- Front guide for the push rod of an outdoor gate actuator, at the mouth of its tube.
- Rod: polished stainless steel, 32 mm across, 15 mm/s, not turning.
- Tube: bore 45.4 mm; its front end is the datum.
- Ahead of it: an end cap leaves a recess 47.6 mm across and 2.5 mm deep from the datum. A rod wiper begins 2.7 mm ahead of the datum.
- Behind it: at full stroke, a nut on the rod comes within 16.1 mm of the datum.
- Side load: about 65 N, from play in the guides under full thrust.
- -30 to +70 °C, some water past the wiper, no relubrication.
- 20,000 a year.

Load and speed are low, so a plain plastic bearing will do. Acetal slides well on polished steel and takes up little water. It is moulded, flange and all.

The bore is 32.4 mm at the front and opens by 0.3 mm toward the inner end, which is its draft. A wider lead-in there lets the rod find its way in.

A solid bush would be 6.4 mm thick between rod and tube; it would sink and lose its roundness as it cools. Instead a 2.4 mm sleeve carries eight ribs, 2 mm thick, that reach out to 45.2 mm.

A 47 mm flange, 2.5 mm thick, rests on the tube's end. The cap shuts it in, so it needs no fastener. Behind the flange the bush is 14.5 mm long, which stays 1.6 mm clear of the nut at full stroke.

The model, in FreeCAD:

```python
"""Rod bush."""

import math
import FreeCAD as App
import Part
from FreeCAD import Vector

DRAFT = 0.6  # degrees, on moulded walls
TUBE_R = 25
TUBE_WALL = 2.3
BUSH_FLANGE_D, BUSH_FLANGE_T, BUSH_L, BUSH_WALL, BUSH_RIBS, BUSH_PLAY = 47, 2.5, 17, 2.4, 8, 0.4
ROD_D = 32
TUBE_BORE = 2 * (TUBE_R - TUBE_WALL)


def tan(degrees):
    return math.tan(math.radians(degrees))


def rib_section(inset, z):
    """The outline of a rib along +x at height z, drawn in by inset on every side."""
    r = TUBE_BORE / 2 - 0.1 - inset
    x0 = outside / 2 - 0.9 + inset
    y = 1 - inset
    x1 = math.sqrt(r**2 - y**2)
    a, b, c, d = Vector(x0, -y, z), Vector(x1, -y, z), Vector(x1, y, z), Vector(x0, y, z)
    return Part.Wire([
        Part.LineSegment(a, b).toShape(),
        Part.Arc(b, Vector(r, 0, z), c).toShape(),
        Part.LineSegment(c, d).toShape(),
        Part.LineSegment(d, a).toShape(),
    ])


bore, outside = ROD_D + BUSH_PLAY, ROD_D + BUSH_PLAY + 2 * BUSH_WALL
end = BUSH_FLANGE_T - BUSH_L

shank_r = (outside + 0.3) / 2
shank = Part.makeCone(shank_r + end * tan(DRAFT), shank_r, -end, Vector(0, 0, end))

rib_l = -end - 2
rib = Part.makeLoft([rib_section(0, 0), rib_section(rib_l * tan(0.5), -rib_l)], True, True)
ribs = [
    rib.rotated(Vector(0, 0, 0), Vector(0, 0, 1), 22.5 + i * 360 / BUSH_RIBS)
    for i in range(BUSH_RIBS)
]

flange = Part.makeCylinder(BUSH_FLANGE_D / 2, BUSH_FLANGE_T)
bush = shank.multiFuse(ribs + [flange]).removeSplitter()

lead_in = Part.makeCone((bore + 1.3) / 2, (bore + 0.3) / 2, 1, Vector(0, 0, end))
hole = Part.makeCone((bore + 0.3) / 2, bore / 2, BUSH_L - 1, Vector(0, 0, end + 1))
bush = bush.cut(hole).cut(lead_in)

result = bush
Part.show(result)
```
